A forearm strap, 31 mm wide webbing, passes out through a slot 32 x 9 mm in a steel cradle wall, turns round a bar and comes back in through the same slot. Design the loose piece that gives it that bar and can't be drawn through the slot. The strap pulls on it with up to 80 N. The wall is flat for at least 15 mm below the slot, and the piece should lie close to it, with nothing sharp against skin or webbing. It gets wet with disinfectant, and a torn strap must be replaceable. Each machine has two, so 500 are needed a year.

A plain pin would hold the strap but fall out when it is slack, so I close the bar into a flat ring that the webbing can't leave. It is bent from 3 mm stainless 304 wire, whose round section is kind to webbing, then tumbled and polished.

The ring is 40 mm long, which overlaps the slot by 4 mm at each end. The opening is 34 mm long inside, enough for the 31 mm strap. As a beam over the 32 mm slot, the loaded bar sees 80 x 32 / 8 = 320 N mm, or about 120 MPa in 3 mm wire.

Overall width is 12 mm, so the second bar lies on the wall below the slot and keeps the ring flat. The wire's ends meet in that bar, which carries no strap load, so the joint can stay an unwelded butt.

The model, in CadQuery:

```python
"""Strap ring. Origin on the bar that the strap goes round; the butt lies in the other bar, which carries nothing."""

import cadquery as cq

RING_L, RING_W, RING_WIRE = 40, 12, 3
RING_R, RING_DROP = 4, RING_WIRE - RING_W
RING_X = (RING_L - RING_WIRE) / 2

path = (
    cq.Workplane("XY")
    .moveTo(0.2, RING_DROP)
    .lineTo(RING_X - RING_R, RING_DROP)
    .tangentArcPoint((RING_X, RING_DROP + RING_R), relative=False)
    .lineTo(RING_X, -RING_R)
    .tangentArcPoint((RING_X - RING_R, 0), relative=False)
    .lineTo(-RING_X + RING_R, 0)
    .tangentArcPoint((-RING_X, -RING_R), relative=False)
    .lineTo(-RING_X, RING_DROP + RING_R)
    .tangentArcPoint((-RING_X + RING_R, RING_DROP), relative=False)
    .lineTo(-0.2, RING_DROP)
    .wire()
)

ring = cq.Workplane("YZ", origin=(0.2, RING_DROP, 0)).circle(RING_WIRE / 2).sweep(path)

result = ring
```
